An aluminium piston must not touch the aluminium bore it runs in. A band round the piston keeps them apart and carries the rod's side load.

- Bore: 32 mm, honed and anodised, greased once.
- Seat on the piston: 29.5 mm in diameter, between two flanges 5.2 mm apart. The flanges are 31 and 31.4 mm in diameter. One is fitted after the band.
- Side play in the bore: at most 0.1 mm a side at room temperature, and never tight between -20 and +80 °C.
- Load: 22 N sideways.
- Motion: 15 mm strokes at up to 0.5 m/s, one double stroke a second.
- The piston's own seal holds the air; the band need not.
- Make 10,000 a year.

Acetal slides well on anodised aluminium with little grease, and moulding gives an even wall at this quantity.

The wall is 1.22 mm. On the 29.5 mm seat the outside is 31.94 mm, which leaves 0.03 mm of play a side. A closed ring would grow away from its seat when hot and tighten in the bore. I therefore split it with a 1.5 mm gap: from 20 to 80 °C its 96 mm length grows by about 0.6 mm, which the gap takes up. Only the wall's own growth, under 0.01 mm, then reduces the play.

The band is 4.8 mm long, 0.4 mm less than its room, so the flanges never pinch it. The load of 22 N on 32 × 4.8 mm is 0.14 MPa. The gate goes on one edge, away from the running face.

CAD program (CadQuery, mm):

```python
"""Guide band."""

import cadquery as cq

BORE = 32
GAP = 0.2  # play of caged pieces
GLAND_DEPTH = 1.2
FLANGE_L = 1.3
MAGNET_L = 4
REAR_L = FLANGE_L + GLAND_DEPTH + MAGNET_L  # one flange, then an O-ring and a magnet inside the band's seat
POCKET_L = REAR_L - FLANGE_L - GAP
BAND_SEAT, BAND_WALL, BAND_SPLIT = 29.5, 1.22, 1.5
BAND_D, BAND_L = BAND_SEAT + 2 * BAND_WALL, POCKET_L - GAP

band = (
    cq.Workplane("XY")
    .circle(BAND_D / 2)
    .circle(BAND_SEAT / 2)
    .extrude(BAND_L)
    .cut(cq.Workplane("XY").box(BAND_SPLIT, BORE, BAND_L, centered=(True, False, False)))
)

result = band
```
